This belly plate carries the drone's electronics and camera, and comes off with all of it. Positions are (x forward from the masts, y left), in mm.

The skin's opening is x = 37 to 161, y = ±135, with 18 mm corners. Between y = ±97 it runs on forward into the battery door's opening, and that door begins at x = 162.4. M3 threads above wait at (43, ±88), (155, ±88), (99, ±129), (43, 26) and (155, 26).

It holds, by M3 pairs along x: arming socket (79, 19), ±22, body 32 × 16, reached from below; camera (128, 26), ±16, lens 24; radio (129, -18), ±13, aerial 8; regulator 70 × 28 (100, -50), ±29; computer 85 × 56 (100, -93.5), ±35. The last two run hot. The autopilot has four mounts, 44 × 28 apart, about (80, -14); the power board four, 88 × 64, about (99, 85). An M6 switch is at (60, 39).

Payload at the camera is 0.6 kg, 41 N in a landing. 40 a year, used outdoors.

All the units stand on one plane, so the part is a flat plate with holes: 1 mm 5052-H32, laser cut. It leaves 0.4 mm to the skin all round, and 1.8 mm to the battery door in front.

The camera sets the thickness. Its 41 N runs to the two screws in line with it, at x = 43 and 155. If a 60 mm strip carries it, about 0.5 N m crosses the lens hole, where 35 mm is left. That gives 500 / (35 / 6) = 86 MPa, less than half of what 5052-H32 yields at.

The computer and regulator lie over windows of 58 × 44 and 46 × 16 mm, so their cases cool in the open air while their edges still cover the gap.

The lens, aerial, switch and arming socket each have an opening with a little clearance. The power board's four holes are 4.2 mm, for clinched standoffs that keep it off the metal. All other screws pass through 3.4 mm holes.

The model, in build123d:

```python
"""Payload hatch."""

from build123d import *

SIDES = (1, -1)
PLY = 2
HATCH, HATCH_LIP, HATCH_PLAY = 1, 12, 0.4
PAYLOAD_BAY = (49, 149)
BAY_HALF = 123
M3_CLEAR = 3.4
POWER_AT = (99, 85)
POWER_HOLES = (88, 64)
STANDOFF_D = 4.2
SOCKET_AT, CAMERA_AT, PILOT_AT, RADIO_AT = (79, 19), (128, 26), (80, -14), (129, -18)
REGULATOR_AT, COMPUTER_AT = (100, -50), (100, -93.5)
CAMERA_LIP_SCREWS = [(x, CAMERA_AT[1]) for x in (PAYLOAD_BAY[0] - HATCH_LIP / 2, PAYLOAD_BAY[1] + HATCH_LIP / 2)]  # they hold the hatch in line with the payload
ARMING_SOCKET = (32, 16, 20)
PILOT_HOLES = (44, 28)
MASTER_AT = (60, 39)
SCREW_PAIRS = {"socket": 44, "camera": 32, "radio": 26, "regulator": 58, "computer": 70, "esc": 50}
COMPUTER = (85, 56, 18)
REGULATOR = (70, 28, 14)


def grid(size):
    return [(i * size[0] / 2, j * size[1] / 2) for i in (1, -1) for j in (1, -1)]


def rectangle(x0, x1, y0, y1):
    return [(x0, y0), (x1, y0), (x1, y1), (x0, y1)]


def outline(points, radius=0.0):
    """A flat face through the points, with rounded corners."""
    if sum(a[0] * b[1] - b[0] * a[1] for a, b in zip(points, points[1:] + points[:1])) < 0:
        points = points[::-1]
    face = Face(Wire.make_polygon(points))
    return face.fillet_2d(radius, face.vertices()) if radius else face


def bay_plan(bay, grow):
    """A centre hatch's opening, grown all round."""
    return outline(rectangle(bay[0] - grow, bay[1] + grow, -BAY_HALF - grow, BAY_HALF + grow), 6 + grow)


def bay_screws(bay):
    ends = [(x, s * (BAY_HALF - 35)) for x in (bay[0] - HATCH_LIP / 2, bay[1] + HATCH_LIP / 2) for s in SIDES]
    return ends + [(sum(bay) / 2, s * (BAY_HALF + HATCH_LIP / 2)) for s in SIDES]


def cut_sheet(plan, cuts=(), holes=(), thickness=PLY):
    """A flat piece: its outline, less cut-outs and round holes (x, y, diameter)."""
    with BuildPart() as part:
        with BuildSketch():
            add(plan)
            if cuts:
                add(cuts, mode=Mode.SUBTRACT)
            for x, y, d in holes:
                with Locations((x, y)):
                    Circle(d / 2, mode=Mode.SUBTRACT)
        extrude(amount=thickness, dir=(0, 0, 1))
    return part.part


def around(at, points):
    return [(at[0] + x, at[1] + y) for x, y in points]


def cut_out(at, length, width, radius):
    return Pos(*at) * outline(rectangle(-length / 2, length / 2, -width / 2, width / 2), radius)


def pair(at, name):
    """The two screws under a bought unit."""
    return around(at, [(s * SCREW_PAIRS[name] / 2, 0) for s in SIDES])


PAYLOAD_UNITS = {"socket": SOCKET_AT, "camera": CAMERA_AT, "radio": RADIO_AT, "regulator": REGULATOR_AT, "computer": COMPUTER_AT}
PAYLOAD_SCREWS = [p for name, at in PAYLOAD_UNITS.items() for p in pair(at, name)] + around(PILOT_AT, grid(PILOT_HOLES))
SWITCH_HOLE = 6.2

holes = [(x, y, M3_CLEAR) for x, y in bay_screws(PAYLOAD_BAY) + CAMERA_LIP_SCREWS + PAYLOAD_SCREWS] + [(x, y, STANDOFF_D) for x, y in around(POWER_AT, grid(POWER_HOLES))]
socket = cut_out(SOCKET_AT, ARMING_SOCKET[0] + 1, ARMING_SOCKET[1] + 1, 1)
windows = [cut_out(at, SCREW_PAIRS[name] - 12, size[1] - 12, 4) for at, name, size in ((COMPUTER_AT, "computer", COMPUTER), (REGULATOR_AT, "regulator", REGULATOR))]  # their cases cool in the open air

result = cut_sheet(bay_plan(PAYLOAD_BAY, HATCH_LIP - HATCH_PLAY), [socket, *windows], holes + [(*CAMERA_AT, 25), (*RADIO_AT, 9), (*MASTER_AT, SWITCH_HOLE)], HATCH)
```
